If the control fails, a robot's turning head must be stopped mechanically. The dog sits on the head and strikes a soft tongue on the base, which bends and is replaced; the dog must survive. Heights count from the head's lower edge.
- Pocket in the head: floor 149 from the turning axis, about 20 deep, 50 wide, open below, top at 60 with corner radii of 8. Two M8 threads, 14 deep, at 16 and 44.
- Tongue, opposite the dog at zero: from −24 to −4, its tip 150 from the axis and 14 wide there.
- First contact between 171 and 173° of turn, either way.
- The base's roof lies at −25, and its drum, radius 145, inside.
- Blow: up to 20 kN, sideways.
- Welding dust, painted surroundings.
- One per robot, 3,000 a year.

The blow has to go into the pocket's walls and not into the screws. So the upper part is 49.6 wide, 0.2 clear on each side, and the two M8 only keep it in. Their heads sink into counterbores 8.5 deep.

Below the head a 30 wide tip hangs down to −22, which overlaps 18 of the tongue's 20 and stays 3 above the roof. That width also sets the angle: 15 to each side meets the tongue at about 171.6°.

The force acts about 13 below the head's edge. Even if the tip stayed 30 wide up to there, at 20 thick, it would see only 20,000 × 13 / (20 × 30² / 6) = 87 MPa. Tempered 42CrMo4 bears this without yielding, so the soft tongue gives way first.

A flat outline in 20 mm plate suits laser cutting, with drilling and counterboring after it. The thickness fills the pocket almost flush. It is painted like the head.

The model, in CadQuery:

```python
"""Stop dog. It lies on its inner face, with z pointing away from the turning axis. y is up, and y = 0 lies 30 above the head's lower edge.
DRUM_TOP, BOX_TOP and DOG_Z count from the floor, where that edge is at 160."""

import cadquery as cq

CLEAR = {3: 3.4, 4: 4.5, 5: 5.5, 6: 6.6, 8: 9, 10: 11, 16: 18}
COUNTERBORE = {4: (8, 4.5), 5: (9.5, 5.5), 8: (14, 8.5), 10: (17.5, 10.5)}  # diameter and depth

DRUM_TOP = 157
BOX_TOP = 135
DOG_Z = 190
DOG_SCREWS = [(0, -14), (0, 14)]
DOG_HALF = 25
DOG_TO = 30
DOG_PLAY = 0.2
DOG_T, DOG_TIP, DOG_FROM, DOG_NECK = 20, 15, BOX_TOP + 3 - DOG_Z, DRUM_TOP - DOG_Z

half = [
    (DOG_TIP, DOG_FROM),
    (DOG_TIP, DOG_NECK),
    (DOG_HALF - DOG_PLAY, DOG_NECK + 2),
    (DOG_HALF - DOG_PLAY, DOG_TO - DOG_PLAY),
]

dog = (
    cq.Workplane("XY")
    .polyline(half + [(-u, v) for u, v in half[::-1]])
    .close()
    .extrude(DOG_T)
    .edges("|Z and (not >Y)")
    .fillet(3)
    .edges("|Z and >Y")
    .fillet(9)
    .faces(">Z")
    .workplane(origin=(0, 0, 0))
    .pushPoints(DOG_SCREWS)
    .cboreHole(CLEAR[8], *COUNTERBORE[8])
)

result = dog
```
